The drum is the turning body of a delivery robot's wheel, with the tyre outside and a motor's magnets inside.

Positions are along the axis from the wheel's middle, outboard positive.
- Tyre: rubber, 165 outside, about 148 inside, 44 wide, bonded on in a mould.
- Magnet ring: 110 outside, 22 long, centred on z 0, glued.
- Bearing: 35 outside, at z 7 to 17, pressed in; its outer ring turns under the load.
- Encoder ring, 82 x 66 x 2: glued at z 16 to 18. A fixed reader ends at z 15.3 and must never touch it.
- Cover: lies on the drum at z -18, is centred in the 110 bore, and has six M4 screws on a 122 circle.
- Loads: 440 N up and 310 N sideways at the tyre, 12 N m.
- Carpet dust must stay out.
- 4,000 a year.

The reader's gap is only 0.7 mm, so what matters is that bearing, magnets and encoder share one axis and one set of heights. I die-cast the drum in A380 and turn all those seats in a single chucking.

Round the bearing's boss, the casting has two rings on a 3.5 mm end wall, which is closed in the middle and keeps dust out. The inner ring holds the magnets against a step at z 11. The outer one carries the tyre. The space between them saves weight, and six bosses in it take the cover's screws, cored from outside to keep the metal thin.

The bearing's seat is 34.98 mm, a press fit, because that ring would creep if loose. The encoder lies in a recess of 82.06 mm that centres it and sets its height.

Two shallow grooves, 4 mm wide, key the tyre to the rim as well as the bond. A die that opens along the axis can't cast them, so they are turned before the tyre is moulded on.

CAD program (CadQuery, mm):

```python
"""Hub drum."""

import math
import cadquery as cq

TYRE_W = 44
HUB_BEARING = (17, 35, 10, 22.8, 28)  # 6003: bore, outside, width, inner ring outside, outer ring inside
RIM_R, RIM_WALL, DRUM_FACE, DRUM_FLOOR, DRUM_BORE, MAGNET_SEAT = 74, 3.5, -18, 18.5, 110, 11
RIM_KEY_R, RIM_KEY_Z, RIM_KEY_W = 72.8, 6, 4  # two grooves that key the tyre to the rim
BEARING_Z = (-19, 7)
BEARING_BOSS_R = 21
HUB_SCREW_R = 61
HUB_SCREWS = 6
ENCODER = (82, 66, 2)
ENCODER_Z = 18
ENCODER_PLAY = 0.06
ENCODER_LEDGE = 5
ENCODER_RIM = (3, 1.5)
SIDES = (-1, 1)


def tan(degrees):
    return math.tan(math.radians(degrees))


def turned(profile):
    """A body of revolution about z, from (radius, z) corners."""
    return cq.Workplane("XZ").polyline(profile).close().revolve(360, (0, 0), (0, 1))


def thread_depth(thread):
    return 2.5 * thread


RIM_TOP_R = RIM_R - 0.7  # the rim keeps its draft under the tyre
BEARING_SEAT_D = HUB_BEARING[1] - 0.02
RIM_KEYS = [(RIM_KEY_R + RIM_WALL / 2, s * RIM_KEY_Z) for s in SIDES]

half, seat, shoulder = TYRE_W / 2, BEARING_SEAT_D / 2, BEARING_Z[1] + HUB_BEARING[2]
bore, recess, lip = DRUM_BORE / 2, (ENCODER[0] + ENCODER_PLAY) / 2, ENCODER_Z - ENCODER_RIM[1]

boss = (
    cq.Workplane("XY", origin=(HUB_SCREW_R - 6, 0, DRUM_FACE))
    .placeSketch(cq.Sketch().rect(20, 8).vertices().fillet(3.9))
    .extrude(DRUM_FLOOR - DRUM_FACE + 1, taper=-1.5)
    .cut(cq.Workplane("XY").cylinder(TYRE_W, bore + 2))
)

corners = [
    (0, DRUM_FLOOR), (seat - 2.6, DRUM_FLOOR), (seat - 2.5, shoulder), (seat, shoulder), (seat, BEARING_Z[1] + 0.5), (seat + 0.5, BEARING_Z[1]),
    (BEARING_BOSS_R, BEARING_Z[1]), (BEARING_BOSS_R + 0.6, DRUM_FLOOR), (bore - 1.9, DRUM_FLOOR), (bore - 1.5, MAGNET_SEAT), (bore, MAGNET_SEAT),
    (bore, DRUM_FACE + 0.5), (bore + 0.5, DRUM_FACE), (bore + 3.2, DRUM_FACE), (bore + 4.3, DRUM_FLOOR), (RIM_TOP_R - RIM_WALL, DRUM_FLOOR),
    (RIM_R - 3, -half), (RIM_R, -half), (RIM_TOP_R, half), (0, half),
]
section = (
    cq.Sketch()
    .polygon(corners + corners[:1])
    .vertices(cq.selectors.BoxSelector((seat, DRUM_FLOOR - 0.1, -1), (RIM_R, half + 0.1, 1)))
    .fillet(1.5)
    .reset()
    .push(RIM_KEYS)
    .rect(RIM_WALL, RIM_KEY_W, mode="s")
    .reset()
)
drum = cq.Workplane("XZ").placeSketch(section).revolve(360, (0, 0), (0, 1))

# centres the encoder's ring and sets its height
ring_r = recess + ENCODER_RIM[0]
ring = turned([
    (recess - ENCODER_LEDGE - 0.5, DRUM_FLOOR), (recess - ENCODER_LEDGE, ENCODER_Z), (recess, ENCODER_Z), (recess, lip + 0.3), (recess + 0.3, lip),
    (ring_r - 1, lip), (ring_r, DRUM_FLOOR),
])
drum = (
    drum.union(ring)
    .edges("%CIRCLE")
    .filter(lambda e: abs(e.radius() - ring_r) < 1e-3)
    .fillet(1)
)

# cored from outside
core = turned([(0, 4), (2.7, 4), (2.7 + TYRE_W * tan(1.8), 4 + TYRE_W), (0, 4 + TYRE_W)]).translate((HUB_SCREW_R, 0, 0))
thread_end = DRUM_FACE + thread_depth(4)
thread = turned([
    (0, DRUM_FACE), (2, DRUM_FACE), (2, thread_end),
    (1.65, thread_end), (1.65, thread_end + 2.5), (0, thread_end + 3.5),  # room for the tap's lead
]).translate((HUB_SCREW_R, 0, 0))

for i in range(HUB_SCREWS):
    turn = ((0, 0, 0), (0, 0, 1), i * 360 / HUB_SCREWS)
    drum = drum.union(boss.rotate(*turn)).cut(core.rotate(*turn)).cut(thread.rotate(*turn))

result = drum
```
